The dial of a humidity switch needs a cam below it. Heights are from the circuit board, radii from the dial's axis.

It turns on a fixed brass spindle: a 5.8 mm foot up to 1.0, 3.9 mm in diameter up to 7.3, then a 60 degree cone to 2.9 mm, straight above. A spring 4.3 mm in diameter presses down at height 12.3 with 5 N. The knob's socket fits from 8.6 to 12.3: 6.2 mm bore with a flat 2.7 mm from the axis; no play is allowed.

A 2 mm steel screw with a flat 1 mm tip follows the cam at height 6.75 with up to 2.6 N. From 35 to 95% RH, at 3.8 degrees per 1%, the radius must fall by 0.262 x (e^((RH-50)/40) - 0.687) mm, and the track must run on for 10% RH at both ends. Seen from the front, the dial turns clockwise toward damp. At 35% the screw stands 92 degrees anticlockwise of the dial's pointer; the socket's flat lies opposite the pointer. A spring wire rubs at height 4.3 on a 6 mm diameter with 3 N. Stay within 4.7 mm radius. No grease, 0 to 60 C, 50,000 a year.

Steel and brass rub on this part without grease, so it is acetal, and moulding gives the cam's curve at no extra cost per piece.

The cam is 3 mm high, from 5.3 to 8.3, and covers the screw's whole tip. Its radius is 4.2 mm at 35% and 3.57 mm at 95%. Because the tip is flat, the outline is drawn through the points where it really touches, which lie beside the centre line where the cam slopes. A flat takes the gate. It ends the track about 6% RH past the scale's damp end, short of the 10% asked, but the dial's bench stop comes at 2%. For the full 10% this cut must go; the gate then sits on the straight face, 4 mm long, that joins the track's ends.

An inner cone sits on the spindle's, close to the screw's height, so the 5 N spring removes the play just where it would shift the setting. The bores above and below have at least 0.1 mm clearance.

On top a 6 mm peg with a flat enters the knob. Three ribs stand 0.1 mm over the socket's radius and crush, so the press fit has no play. Below the cam a 6 mm skirt carries the wire.

CAD program (OpenSCAD, mm):

```openscad
// Cam shaft. The dial's pointer lies along +x, and +z points to the front.
// z = 0 is the cam's underside, 5.3 mm above the board's face.
// BOARD_Z, SOCKET_Z, CAM_Z and SKIRT_Z count from a plane 8.5 mm behind the board's face, CONE_Z from that face.

$fn = 96;
eps = 0.01;

DRAFT = 0.75;
PLAY = 0.2;
PRESS = 0.2;  // crush ribs of the press fits
CRUSH_W = 0.4;
DIAL = [0, 15];
DOTS = 7;
DOT_STEP = 38;
DOT_FIRST = 343;
SWEEP = (DOTS - 1) * DOT_STEP;
RH_LOW = 35;
RH_HIGH = 95;
BOARD_Z = 8.5;
RH_TURN = SWEEP / (RH_HIGH - RH_LOW);
SOCKET_D = 6.2;  // flatted seat of the knob
SOCKET_FLAT = 2.7;
SOCKET_Z = 20.8;
CAM_R = 4.2;
CAM_Z = 13.8;
CAM_H = 3;
CAM_OVERRUN = 10;
SKIRT_D = 6;
SKIRT_Z = 9.8;
GATE_FLAT = 3.2;
FIT = 0.1;
POINT = 0.2;
SPINDLE_D = 2.9;
JOURNAL_D = 3.9;
CONE_Z = 7.3;  // the cone centres the cam at the follower's height, so that a tilt of the knob doesn't move it there
CONE_ANGLE = 30;
TRIP_PIVOT = [-12, -16];
TRIP_ANGLE = 45;
TRIP_PIN = [0, 5.5];
SET_PIVOT = [8, 15];
SET_ANGLE = 165;
SET_PIN = [-6.4, 1.2];
SWELL = 0.005;  // a taut nylon band between the switch's lever and the screw's senses the humidity; it lengthens 0.005 mm for 1% at 50% RH, and e times as fast 40% higher
RH_SWELL = 50;
RH_CURVE = 40;

function turn(v, angle) = [
    v.x * cos(angle) - v.y * sin(angle),
    v.x * sin(angle) + v.y * cos(angle)
];

function polar(r, angle) = turn([r, 0], angle);

// What the band has lengthened in air of this humidity.
function swelling(rh) = SWELL * RH_CURVE * exp((rh - RH_SWELL) / RH_CURVE);

function cam_radius(rh) = CAM_R - CAM_RATIO * (swelling(rh) - swelling(RH_LOW));

PINS = [
    TRIP_PIVOT + turn(TRIP_PIN, TRIP_ANGLE),
    SET_PIVOT + turn(SET_PIN, SET_ANGLE)
];
SPAN = PINS[1] - PINS[0];
BAND_ANGLE = atan2(SPAN.y, SPAN.x);
CAM = turn(DIAL - SET_PIVOT, -SET_ANGLE);
BAND_ARM = cross(SET_PIN, polar(1, BAND_ANGLE - SET_ANGLE));
CAM_RATIO = CAM.x / BAND_ARM;

// A peg with three crush ribs and a lead-in, flatted at -x
module ribbed_peg(hole_d, length, flat) {
    r = (hole_d + PRESS) / 2;
    intersection() {
        rotate_extrude()
            polygon([
                [0, 0],
                [r, 0],
                [r, length - 2 * POINT],
                [r - 2 * POINT, length],
                [0, length]
            ]);
        translate([0, 0, -eps])
            linear_extrude(length + 2 * eps)
                difference() {
                    union() {
                        circle((hole_d - PLAY) / 2);
                        for (angle = [0, 120, 240])
                            rotate(angle)
                                translate([0, -CRUSH_W / 2])
                                    square([hole_d, CRUSH_W]);
                    }
                    translate([-flat - hole_d, -hole_d / 2])
                        square(hole_d);
                }
    }
}

// The cam shaft's seat on the spindle, from the board's face, with the drafted bore below it.
module seat_cone(foot_d) {
    rise = 1 / tan(CONE_ANGLE) / 2;
    translate([0, 0, CONE_Z - (foot_d - JOURNAL_D) * rise])
        rotate_extrude()
            polygon([
                [0, -CONE_Z],
                [foot_d / 2 + CONE_Z * tan(DRAFT), -CONE_Z],
                [foot_d / 2, 0],
                [SPINDLE_D / 2, (foot_d - SPINDLE_D) * rise],
                [0, (foot_d - SPINDLE_D) * rise]
            ]);
}

// Where the screw's flat tip touches the cam at this setting.
function cam_point(rh) =
    let (slope = CAM_RATIO * swelling(rh) / (RH_CURVE * RH_TURN * PI / 180))
    turn([cam_radius(rh), -slope], SET_ANGLE - 90 - DOT_FIRST + (rh - RH_LOW) * RH_TURN);

// The cam falls as the band swells
module cam() {
    linear_extrude(CAM_H)
        difference() {
            polygon([for (rh = [RH_LOW - CAM_OVERRUN : 0.5 : RH_HIGH + CAM_OVERRUN]) cam_point(rh)]);
            translate([GATE_FLAT, -CAM_R])
                square(2 * CAM_R);
        }
}

module skirt() {
    length = CAM_Z - SKIRT_Z;
    chamfer = 2 * POINT;
    rotate_extrude()
        polygon([
            [0, -length],
            [SKIRT_D / 2 - length * tan(DRAFT) - chamfer, -length],
            [SKIRT_D / 2 - (length - chamfer) * tan(DRAFT), chamfer - length],
            [SKIRT_D / 2, 0],
            [SKIRT_D / 2, eps],
            [0, eps]
        ]);
}

module spindle_bore() {
    length = SOCKET_Z - CAM_Z;
    r = (SPINDLE_D + FIT) / 2;
    cylinder(h = length + eps, r1 = r + length * tan(DRAFT), r2 = r - eps * tan(DRAFT));
}

difference() {
    union() {
        translate([0, 0, CAM_H])
            ribbed_peg(SOCKET_D, SOCKET_Z - CAM_Z - CAM_H, SOCKET_FLAT - FIT / 2);
        cam();
        skirt();
    }
    spindle_bore();
    translate([0, 0, BOARD_Z - CAM_Z])
        seat_cone(JOURNAL_D + FIT);
}
```
